- One of twelve coils of a servo motor; four in series make a phase. Datum: the tooth's centreline, the stack's middle and the inner face of the bobbin's large cheek.
- 31 turns; 15 A continuous, 63 A peak.
- Bobbin: 16.2 mm wide, round ends on centres 81 mm apart, 20.4 mm between cheeks. A 2.6 mm slot in the large cheek lets a lead out to the rear. It lies 9.15 mm beside the centreline and runs from 42.5 mm behind the stack's middle to the cheek's rear end.
- A partition parts it from the next coil. Its face, carried on to the large cheek, is 19.7 mm from the centreline and closes in at 15° toward the small one.
- End turns must stay within 61.5 mm of the stack's middle. There a 2.4 mm circuit board begins, and both leads pass through it to be soldered.
- Class F heat. 18,000 a year.

Current sets the wire. Copper of 2 mm has 3.14 mm², so 15 A is 4.8 A/mm². With its enamel it measures 2.1 mm.

I wind it in layers straight onto the bobbin. Ordered layers nest in each other's grooves, so each adds only 1.85 mm in width on a side. The first two layers have 9 turns each and the outer two 6.5. One more half turn in the fourth layer would touch the partition, because the slot narrows there.

The wire crosses from place to place only at the round ends, so the straights in the slot stay parallel. The straights of each layer run 1.6 mm further at both ends than those of the last, and the outermost turn stops about 61 mm from the middle, just short of the board.

The start bends through the slot in the large cheek and runs outside the turns. Both leads end at 65.5 mm, 1.6 mm past the board, for soldering.

The part in CadQuery (millimetres):

```python
"""Coil. X runs out along the tooth from the motor's axis, so the inner face of the large cheek is at X = 75.9. Z = 0 is the stack's middle, and the rear is toward +Z."""

import math
import cadquery as cq

STACK_L = 80
TOOTH_ROOT = 77
FORMER_W = 16.2
CHEEK_T = 1.1
WIRE = 2.1
WIRE_PITCH = 2.14
LAYERS, LAYER_RISE, TURN_AT = (18, 18, 13, 13), 1.6, STACK_L / 2 + 0.5  # half turns: 31 turns that nest in the slot and cross at the ends
START_AT = STACK_L / 2 + 2.5
START_R = 3
START_ANGLE = 52
LEAD_END = 65.5


def polar(radius, angle):
    return radius * math.cos(math.radians(angle)), radius * math.sin(math.radians(angle))


def wire_seat(place, layer):
    """How far out along a tooth, and how far beside its axis, a wire lies. Places are half pitches from the large cheek."""
    return TOOTH_ROOT - CHEEK_T - (WIRE_PITCH + place * WIRE_PITCH) / 2, (FORMER_W + WIRE) / 2 + layer * WIRE_PITCH * math.sin(math.radians(60))


def coil_legs():
    """Start and end of each straight of the wire round a tooth that lies along X. The layers run to and fro from the large cheek, each in the grooves of the last."""
    seats = [(place, layer) for layer, count in enumerate(LAYERS) for place in range(count)[::(-1) ** layer]]
    ends = [START_AT, *(TURN_AT + LAYER_RISE * (old + new) / 2 for (_, old), (_, new) in zip(seats, seats[1:])), LEAD_END]
    return [[cq.Vector(out, wide * (-1) ** n, ends[n + k] * (-1) ** (n + k)) for k in (0, 1)] for n, (out, wide) in enumerate(wire_seat(*seat) for seat in seats)]


def start_lead():
    """The lead's tip, then the start and middle of the two bends that take it through the cheek."""
    along, up = polar(START_R, START_ANGLE)
    start = coil_legs()[0][0]
    return [start + cq.Vector(2 * (START_R - along), 0, LEAD_END - START_AT), *(start + cq.Vector(START_R - along, 0, up) * k for k in (2, 1))]


def bend_to(edge, point):
    """An arc that runs on smoothly from the end of an edge to a point."""
    return cq.Edge.makeTangentArc(edge.endPoint(), edge.tangentAt(1), point)


legs, (tip, bend_start, bend_middle) = coil_legs(), start_lead()

way = [cq.Edge.makeLine(tip, bend_start)]
way.append(bend_to(way[-1], bend_middle))
for start, end in legs:
    way.append(bend_to(way[-1], start))
    way.append(cq.Edge.makeLine(start, end))
path = cq.Workplane(obj=cq.Wire.assembleEdges(way))

coil = cq.Workplane("XY", origin=tip.toTuple()).circle(WIRE / 2).sweep(path, transition="transformed")

result = coil
```
